Each arm of a four-rotor drone needs a main member between the body and the ring that holds the rotor. 100 a year.

Positions are (distance from the aircraft's centre, depth below the arm's top), in mm; sides as seen looking outward.
- It lies between two leg plates 70 apart, in a corner 125 deep. The body's wall crosses at 375 at the top, leaning 31° inward going down; the member may pass it by up to 20.
- A 3 mm corner strip outside each leg plate ties plate and member to the wall. M4 screws from both sides: (385, 12), (374, 30), (336, 94), (325, 112). M6 cross-bolts: (432, 106), (356, 61); at each place one from either side, into a tapped sleeve, 14 mm across and 66.7 long, glued in between the flanks.
- The ring's socket slips over the outer end. M4, both sides: (589, 12), (614, 108), (528, 108); right side also (589, 28), (589, 88).
- A lamp's lead leaves on the left at (485, 64).
- Inside run two 7 mm leads, a 5 mm loom and a 6 mm fuel hose.
- Load: 450 N upward and 19 N m about the vertical, at 884.

A closed box suits the load and gives the leads a covered way, so I saw it from 6061-T6 section, 70 × 120 mm with 1.5 mm walls. The width is the gap between the leg plates.

Bending at the body's wall is 450 N × 0.51 m = 230 N m. The box has a section modulus of about 19,000 mm³, so the plain section sees 12 MPa, and the screw holes can multiply that several times without harm. A round tube that fits the 70 mm gap would have less depth for bending and no flat flanks to screw to.

The inner end is cut at 31°, parallel to the wall and 8 mm past it. The outer end is square at 626 mm, 12 mm beyond the last screw.

M4 clinch nuts sit in 5.4 mm holes, because a 1.5 mm wall is too thin to tap. The M6 cross-bolts pass 6.2 mm holes into their sleeves, whose ends back the thin flanks against the bolts' pull. There is also a 32 mm access hole in the right flank.

The model, in CadQuery:

```python
"""Beam."""

import math
import cadquery as cq

CLINCH = {3: (4.2, 6.3, 1.5), 4: (5.4, 7.9, 2), 5: (6.4, 8.7, 2)}  # shank, body and height of self-clinching nuts
TUB_HALF, TUB_LEAN = 292, 23  # outside of the walls at arm level; their lean
STRIP_HOLE_LINES = (15, 18)
STRIP_LEG_SCREWS = (-12, -30, -94, -112)
PIN_LEVEL = -61
BEAM_W, BEAM_H, BEAM_WALL, BEAM_R, BEAM_END = 70, 120, 1.5, 4, 626
ROOT_INSET = 8  # arm and leg plates reach so far past the wall
ROOT_BOLT = (432, -106)
BOLT_HOLE = 6.2
ARM_HOLE, ARM_HOLE_D = (496, -58), 32
LAMP_AT = (485, -64)
END_SCREWS_AT = {1: [(589, -12), (614, -108), (528, -108)], -1: [(589, -12), (589, -28), (589, -88), (614, -108), (528, -108)]}
LEG_T = 3


def tan(angle):
    return math.tan(math.radians(angle))


def wall_half(z):
    return TUB_HALF + z * tan(TUB_LEAN)


CHEEK = BEAM_W / 2 + LEG_T
ROOT_SLOPE = tan(TUB_LEAN) * math.sqrt(2)


def root_line(z):
    """How far out a leg plate meets the wall."""
    return wall_half(z) * math.sqrt(2) - CHEEK


def at_level(z):
    """The point of the strip's hole line at this level, as x and z."""
    return root_line(z) + STRIP_HOLE_LINES[0] * math.hypot(1, ROOT_SLOPE), z


def bore(points, d, side):
    """Cutters for holes in one flank of the beam."""
    return cq.Workplane("XZ").pushPoints(points).circle(d / 2).extrude(-side * BEAM_W)


STRIP_POINTS = [at_level(z) for z in STRIP_LEG_SCREWS]
ROOT_BOLTS = [ROOT_BOLT, at_level(PIN_LEVEL)]

bore_inside = (
    cq.Workplane("YZ")
    .center(0, -BEAM_H / 2)
    .rect(BEAM_W - 2 * BEAM_WALL, BEAM_H - 2 * BEAM_WALL)
    .extrude(BEAM_END)
    .edges("|X")
    .fillet(BEAM_R - BEAM_WALL)
)
root_cut = (
    cq.Workplane("XZ")
    .polyline([
        (0, 0),
        (root_line(0) - ROOT_INSET, 0),
        (root_line(-BEAM_H) - ROOT_INSET, -BEAM_H),
        (0, -BEAM_H),
    ])
    .close()
    .extrude(BEAM_W, both=True)
)

beam = (
    cq.Workplane("YZ")
    .center(0, -BEAM_H / 2)
    .rect(BEAM_W, BEAM_H)
    .extrude(BEAM_END)
    .edges("|X")
    .fillet(BEAM_R)
    .cut(bore_inside)
    .cut(root_cut)
)
for side, points in END_SCREWS_AT.items():
    beam = beam.cut(bore(ROOT_BOLTS, BOLT_HOLE, side))
    beam = beam.cut(bore(points + STRIP_POINTS, CLINCH[4][0], side))
beam = beam.cut(bore([ARM_HOLE], ARM_HOLE_D, -1))
beam = beam.cut(bore([LAMP_AT], 5, 1))  # the lamp's lead

result = beam
```
